A stainless piston of 18.88 mm diameter must not touch its 19.05 mm anodised aluminium bore, and this ring guides it instead. The ring lies in a groove with a 17.4 mm floor and a width of 1.5 mm, which starts 0.6 mm from the piston's rear face. It has to be fitted over that solid rear lip. Side loads are small, because the piston works two levers evenly. The piston moves 4.3 mm each way in seal grease, at 5 to 50 °C. Sealing is done by a separate O-ring. The maker needs 500 a year.

The ring should slide on anodising without scoring it, so it is turned from acetal, which needs little grease. Bore and outside are finished in one chucking.

The outside is 18.98 mm. That leaves 0.07 mm of play in the bore, and the ring stands 0.05 mm proud of the piston all round, so it touches first. Its bore matches the 17.4 mm groove floor, which backs it up under side load. At 1.4 mm wide it has 0.1 mm of end play.

A 1 mm split lets it spring open over the 0.74 mm high lip. The split also takes up the plastic's growth when it warms. Air passes through it freely, which does no harm, as the O-ring does the sealing.

CAD program (CadQuery, mm):

```python
"""Wear band."""

import cadquery as cq

INCH = 25.4
BORE_D = 3 / 4 * INCH
BAND_D, BAND_GROOVE_D, BAND_W, BAND_SPLIT = BORE_D - 0.07, 17.4, 1.4, 1  # the band, not the piston, bears on the bore

band = (
    cq.Workplane("XZ")
    .circle(BAND_D / 2)
    .circle(BAND_GROOVE_D / 2)
    .extrude(-BAND_W)
    .cut(cq.Workplane("XY").box(BAND_SPLIT, BAND_W, BAND_D, centered=(True, False, False)))
)

result = band
```
